A 7.5 kg radio-frequency generator, 210 mm wide and 340 mm deep, has to stand in a cabinet's tower on two level cross rails, and this part carries it. Measured back from the generator's front, the rails lie at 0 to 25 mm and 378 to 403 mm; the generator's underside has M4 threads at 50 and 300 mm, 80 mm to each side of its middle, reached from below. Up to 400 W of heat leaves the case, so air must reach its underside; posts leave at least 123 mm free on each side of the middle, and the yearly need is ten.

The generator's case ends 38 mm short of the rear rail, so something must bridge from rail to rail without closing off the underside. A flat sheet does it: 2 mm DC01, laser-cut, welded to the rails and powder-coated with the frame.

It measures 220 × 378 mm, which puts 12.5 mm on each rail and 5 mm beyond each side of the case. A 130 × 268 mm opening lets air to the underside and leaves two strips 45 mm wide, with the screw holes in them.

The stiff case spans the opening itself. Its rear half weighs 37 N and stands 38 mm from the rail, so the strips see at most 1.4 N·m. Their section modulus is 2 × 45 × 2² / 6 = 60 mm³, which gives 23 MPa. The 4.5 mm holes lie clear of both rails, so a key reaches the screws.

The part in FreeCAD (millimetres):

```python
"""Generator tray.

Drawn where it stands in the cabinet, with y toward the back and z up: the generator's front is at y = 132, its middle at x = 510 and its underside at z = 588.
"""

import FreeCAD as App
import Part
from FreeCAD import Vector

CLEAR = {3: 3.4, 4: 4.5, 5: 5.5, 6: 6.6, 8: 9}
SHEET = 2
TOWER_Y = 130
BOX_Y = 508
TUBE = 25
INSET = SHEET + TUBE / 2
Y_TOWER = TOWER_Y + INSET
Y_BOX = BOX_Y + INSET
RF_AT = (510, 658)
RF_CASE = (210, 140, 340)
RF_SCREWS = [(x, y) for x in (-80, 80) for y in (50, 300)]
TRAY_Z = RF_AT[1] - RF_CASE[1] / 2


def block(x0, x1, y0, y1, z0, z1, radius):
    box = Part.makeBox(x1 - x0, y1 - y0, z1 - z0, Vector(x0, y0, z0))
    upright = [e for e in box.Edges if e.BoundBox.ZLength > (z1 - z0) / 2]
    return box.makeFillet(radius, upright)


def rod(d, start, end, point):
    return Part.makeCylinder(d / 2, end - start, Vector(point[0], point[1], start))


piece = block(RF_AT[0] - 110, RF_AT[0] + 110, Y_TOWER, Y_BOX, TRAY_Z - SHEET, TRAY_Z, 3)
piece = piece.cut(block(RF_AT[0] - 65, RF_AT[0] + 65, Y_TOWER + 55, Y_BOX - 55, TRAY_Z - SHEET, TRAY_Z, 10))  # air for the generator's underside
for x, y in RF_SCREWS:
    piece = piece.cut(rod(CLEAR[4], TRAY_Z - SHEET, TRAY_Z, (RF_AT[0] + x, TOWER_Y + SHEET + y)))

result = piece
Part.show(result)
```
